- Supports a slide-in battery, 175 long, 380 wide, 165 high, 15 kg, in a mobile robot. Jolts reach 3 g.
- Datum: deck top; x rearward from the pack's front face; y right.
- The pack slides out level to the rear, over a skirt whose edge is 32 mm up.
- Deck threads: M6 at x 20 and 137.5, y ±213. A strap over the pack shares the rear pair.
- Fixed plug: its face is at x -7, centred at y 60, 166 mm up, with a nose 62 x 22 and two M4 screws 80 mm apart. A foam pad, 40 x 120, presses on the pack from the same plane.
- Two stops behind the pack need M5 threads at x 190, y ±125.
- Screws on the deck at x 191, y ±60 must stay reachable from above.
- A contactor stands ahead, up to x -15.
- 300 a year.

The skirt sets the height: the pack must sit above 32 mm to slide out level, so the table is at 34 mm. I bend it from 3 mm mild steel as a broad hat. Its feet reach out past the pack to the deck's M6 threads, where the screws stay accessible.

The same sheet turns up at the front into a wall 230 mm wide. It carries plug and foam pad, so that the plug keeps its place to the table on which the pack slides. Its front face is at x -10, clear of the contactor. The plug passes a 64 x 24 mm window.

At 3 g the pack weighs about 450 N. Over the 383 mm between the hat's sides this makes 450 x 383 / 8 = 21,500 N mm, and 198 x 3² / 6 = 297 mm³ gives 72 MPa.

Two notches, 16 mm wide, in the rear edge let a driver through to the screws below. The stops' M5 screws get self-clinching nuts.

CAD program (build123d, mm):

```python
"""Battery tray. A table as high as the rear skirt. Its front wall carries the plug.
In this program the deck's top is at z = 204 and the pack's front face at x = 117.5."""

import functools
import math
from build123d import *

TOWER = ((90, -341, 333, 295, 5.2, 6), (240, -342, 328, 291, 5.2, 6), (390, -342, 321, 284, 4.7, 5.6),
         (540, -335, 306, 271, 3.9, 5.4), (690, -324, 293, 255, 3.1, 5.4), (820, -314, 278, 239, 2.9, 5.6),
         (910, -305, 266, 226, 2.8, 5.8), (970, -297, 250, 215, 2.6, 5.4), (1015, -291, 245, 207, 2.5, 5.2),
         (1040, -275, 240, 201, 2.5, 5), (1056, -236, 165, 190, 2.5, 3.6), (1070, -192, 75, 170, 2.5, 2.9),
         (1077, -132, 10, 100, 2.2, 2.2), (1079, -72, -32, 25, 2, 2), (1079, -20, -68, -40, 2, 2))
SKIRT_PLAN = (-367, 349, 306, 5.1, 6)
SKIRT = (*((z, *SKIRT_PLAN) for z in (-135, -60, 15, 90, 160, 190, 202, 211)),
         (220, -357, 339, 298, 4.9, 6), (229, -345, 330, 292, 4.9, 6), *((z, -342, 328, 290, 4.9, 6) for z in (240, 255, 275, 300)))
SIDE_BOW = 0.025                          # the sides are slightly crowned in plan
WALL = 3
GLUE = 0.1                                # bond line behind a cover
SKIRT_TOP = 236
SCOOP_TOP, SCOOP_KNEE, SCOOP_END, SCOOP_DEPTH = 912, 868, 700, 21
SCOOP_HALF, SCOOP_TAPER, SCOOP_BLEND = 116, 0.14, 42
BEND_R = {1.5: 2, 2: 2.5, 3: 4, 4: 5, 5: 7}           # inside radius for each sheet
CLEAR = {3: 3.4, 4: 4.5, 5: 5.5, 6: 6.6, 8: 9}        # clearance hole for each screw
CLINCH = {4: 5.4, 5: 6.4, 6: 8.7}                     # hole for each self-clinching nut
FOAM_SET = 7
BRACKET_W = 30
BRACKET_T = 2
DECK_TOP = 204
FRAME_T = 3
BATTERY = (175, 380, 165)
BATTERY_X = 205
BATTERY_FLOOR = SKIRT_TOP + 2
BATTERY_FRONT, BATTERY_BACK, TRAY_REAR, TRAY_HALF, TRAY_WALL_HALF = BATTERY_X - BATTERY[0] / 2, BATTERY_X + BATTERY[0] / 2, 316, 224, 115
PLUG_AT = (60, 370)
PLUG_NOSE = (62, 22, 14)
PLUG_PITCH = 80
BATTERY_STOP_Y = 125
UP = (0, 0, 1)
AFT = (1, 0, 0)
RIGHT = (0, 1, 0)
SIDES = (-1, 1)
HANGING = (Align.CENTER, Align.CENTER, Align.MAX)


@functools.cache
def plan(rows, s):
    """The section at s, on the cubic B-spline that the rows control."""
    k = max(min(int(s), len(rows) - 4), 0)
    t = s - k
    weights = ((1 - t) ** 3, 3 * t ** 3 - 6 * t * t + 4, -3 * t ** 3 + 3 * t * t + 3 * t + 1, t ** 3)
    return [sum(w * v for w, v in zip(weights, column)) / 6 for column in zip(*rows[k:k + 4])]


def ease(value, start, end):
    t = min(max((value - start) / (end - start), 0), 1)
    return t * t * (3 - 2 * t)


def skin_point(rows, s, angle):
    """The point of the section s at that angle from the rear, with the hood's scoop sunk in."""
    z, front, rear, half, full_front, full_rear = plan(rows, s)
    c, n = math.cos(angle), math.sin(angle)
    full = full_front if c < 0 else full_rear
    reach = (abs(c) ** full + abs(n) ** full) ** (-1 / full)
    x, y = (front + rear) / 2 + (rear - front) / 2 * reach * c, half * reach * n * (1 - SIDE_BOW * (reach * c) ** 2)
    if c < 0:
        rim = SCOOP_HALF - SCOOP_TAPER * (SCOOP_TOP - z)
        x += SCOOP_DEPTH * ease(z, SCOOP_TOP, SCOOP_KNEE) * ease(z, SCOOP_END, SCOOP_KNEE) * ease(abs(y), rim, rim - SCOOP_BLEND)
    return Vector(x, y, z)


def skin_normal(rows, s, angle, step=1e-3):
    around = skin_point(rows, s, angle + step) - skin_point(rows, s, angle - step)
    return around.cross(skin_point(rows, s + step, angle) - skin_point(rows, s - step, angle)).normalized()


def last_true(test, low, high):
    for _ in range(36):
        middle = (low + high) / 2
        low, high = (middle, high) if test(middle) else (low, middle)
    return low


@functools.cache
def level(rows, z):
    return last_true(lambda s: plan(rows, s)[0] < z, -1, len(rows) - 3)


def on_skin(start, way, inset=0.0, rows=TOWER):
    """The tangent plane where a line from start leaves the skin, sunk by inset: z points out, x lies level."""
    def polar(point):
        s = level(rows, point.Z)
        _, front, rear, half, _, _ = plan(rows, s)
        along = (2 * point.X - front - rear) / (rear - front)
        return s, math.atan2(point.Y / half / (1 - SIDE_BOW * along ** 2), along)

    def inside(point):
        s, angle = polar(point)
        centre = Vector(sum(plan(rows, s)[1:3]) / 2, 0, point.Z)
        return point.Z < plan(rows, len(rows) - 3)[0] and (point - centre).length < (skin_point(rows, s, angle) - centre).length

    start, way = Vector(start), Vector(way)
    s, angle = polar(start + way * last_true(lambda t: inside(start + way * t), 0, 800))
    normal = skin_normal(rows, s, angle)
    return Plane(skin_point(rows, s, angle) - normal * inset, x_dir=Vector(UP).cross(normal), z_dir=normal)


def on_side(x, z, side, inset=0.0, rows=TOWER):
    return on_skin((x, 0, z), (0, side, 0), inset, rows)


def on_end(y, z, end, inset=0.0, rows=TOWER):
    return on_skin((0, y, z), (end, 0, 0), inset, rows)


def seated(plane, width, height, rows=TOWER, gap=GLUE / 2, rocks=False):
    """The plane moved until a pad of that size lies one gap under the cover; if it rocks, both of its ends do."""
    spots = [(u * width / 2, v * height / 2, -20) for u in (*SIDES, -0.6, 0.6) for v in SIDES]
    corners = [on_skin(plane.from_local_coords(spot), plane.z_dir, WALL + gap, rows).origin for spot in spots]
    if rocks:
        along = corners[2] + corners[3] - corners[0] - corners[1]
        plane = Plane(plane.origin, x_dir=along, z_dir=along.cross(corners[1] + corners[3] - corners[0] - corners[2]))
    return plane.offset(min((corner - plane.origin).dot(plane.z_dir) for corner in corners))


def holes(places, diameter, depth=16):
    """Holes along -z of each place, from just above it."""
    with Locations(*[place * Pos(0, 0, 1) for place in places]):
        Cylinder(diameter / 2, depth + 1, align=HANGING, mode=Mode.SUBTRACT)


def outline(points, radius=0):
    with BuildSketch(mode=Mode.PRIVATE) as sketch:
        with BuildLine():
            Polyline(*points, close=True)
        make_face()
        if radius:
            fillet(sketch.vertices(), radius)
    return sketch.sketch


def strip(centre_line, thickness):
    """The section of a bent sheet, from the corner points of its centre line."""
    line = [Vector(p) for p in centre_line]
    ways = [(b - a).normalized() for a, b in zip(line, line[1:])]
    pairs = list(zip([ways[0], *ways], [*ways, ways[-1]]))
    mitres = [Vector(UP).cross(a + b) * (thickness / 2 / (1 + a.dot(b))) for a, b in pairs]
    with BuildSketch(mode=Mode.PRIVATE) as sketch:
        add(outline([p - m for p, m in zip(line, mitres)] + [p + m for p, m in zip(line, mitres)][::-1]))
        for corner, mitre, (a, b) in list(zip(line, mitres, pairs))[1:-1]:
            inward = mitre * math.copysign(1, a.cross(b).Z)
            fillet(sketch.vertices().sort_by_distance(corner + inward)[0], BEND_R[thickness])
            fillet(sketch.vertices().sort_by_distance(corner - inward)[0], BEND_R[thickness] + thickness)
    return sketch.sketch


def bracket_place(skin, lean, height, rows=TOWER, width=BRACKET_W):
    """The heel of an angle bracket whose leg lies against the cover; x points out."""
    out, tilt = Vector(skin.z_dir.X, skin.z_dir.Y, 0).normalized(), math.radians(lean)
    pad = seated(Plane(skin.origin, x_dir=skin.x_dir, z_dir=out * math.cos(tilt) + Vector(UP) * math.sin(tilt)), width, 22, rows)
    return Location(Plane(pad.origin + (out * math.tan(tilt) - Vector(UP)) * (pad.origin.Z - height), x_dir=out, z_dir=UP))


def on_deck(x, y, up=0):
    return Pos(x, y, DECK_TOP + up)


FLIP = Rot(180, 0, 0)
SKIRT_REACH = 37
STOP_REACH = 15
BUMPER_BRACKETS = [bracket_place(p, 0, DECK_TOP, SKIRT) for s in SIDES for p in (on_end(s * 125, 186, -1, rows=SKIRT), on_side(-210, 186, s, rows=SKIRT))]
TAIL_BRACKETS = [bracket_place(p, 0, DECK_TOP, SKIRT) for s in SIDES for p in (on_end(s * 60, 186, 1, rows=SKIRT), on_side(214, 186, s, rows=SKIRT))]
SKIRT_BRACKETS = BUMPER_BRACKETS + TAIL_BRACKETS
SKIRT_SCREWS = [p * Pos(-SKIRT_REACH, 0, BRACKET_T) for p in SKIRT_BRACKETS]
BATTERY_SCREWS = [on_deck(x, s * (TRAY_HALF - 11), up) for x, up in ((BATTERY_X + 50, FRAME_T + BRACKET_T), (BATTERY_FRONT + 20, FRAME_T)) for s in SIDES]
BATTERY_PLUG, BATTERY_CUSHION = (Location(Plane((BATTERY_FRONT - FOAM_SET, *at), x_dir=way, z_dir=AFT)) for at, way in ((PLUG_AT, RIGHT), ((0, BATTERY_FLOOR + 35), UP)))
PLUG_SCREWS = [BATTERY_PLUG * Pos(s * PLUG_PITCH / 2, 0, -FRAME_T) * FLIP for s in SIDES]
BATTERY_STOPS = [Pos(0, s * BATTERY_STOP_Y) for s in SIDES]
BATTERY_STOP_FOOT = Pos(BATTERY_BACK + STOP_REACH, 0, BATTERY_FLOOR + BRACKET_T)

t, wall = FRAME_T, BATTERY_FRONT - FOAM_SET
half = [(TRAY_HALF, DECK_TOP + t / 2), *(((BATTERY[1] + t) / 2, z) for z in (DECK_TOP + t / 2, BATTERY_FLOOR - t / 2))]
with BuildPart() as part:
    with BuildSketch(Plane.YZ.offset(BATTERY_FRONT)):
        add(strip(half + [(-y, z) for y, z in half[::-1]], t))
    extrude(amount=TRAY_REAR - BATTERY_FRONT, dir=AFT)
    with BuildSketch(Plane.XZ):
        add(strip([(BATTERY_X, BATTERY_FLOOR - t / 2), (wall - t / 2, BATTERY_FLOOR - t / 2), (wall - t / 2, PLUG_AT[1] + 22)], t))
    extrude(amount=TRAY_WALL_HALF, both=True)
    with BuildSketch(BATTERY_PLUG):
        RectangleRounded(PLUG_NOSE[0] + 2, PLUG_NOSE[1] + 2, 2)
    extrude(amount=-t, mode=Mode.SUBTRACT)
    with BuildSketch(*[Pos(TRAY_REAR, p.position.Y, BATTERY_FLOOR) for p in SKIRT_SCREWS[4::2]]):  # the way to the rear skirt's screws
        SlotOverall(32, 16)
    extrude(amount=-t, mode=Mode.SUBTRACT)
    holes(PLUG_SCREWS, CLEAR[4])
    holes(BATTERY_SCREWS, CLEAR[6])
    holes([stop * BATTERY_STOP_FOOT for stop in BATTERY_STOPS], CLINCH[5])

result = part.part
```
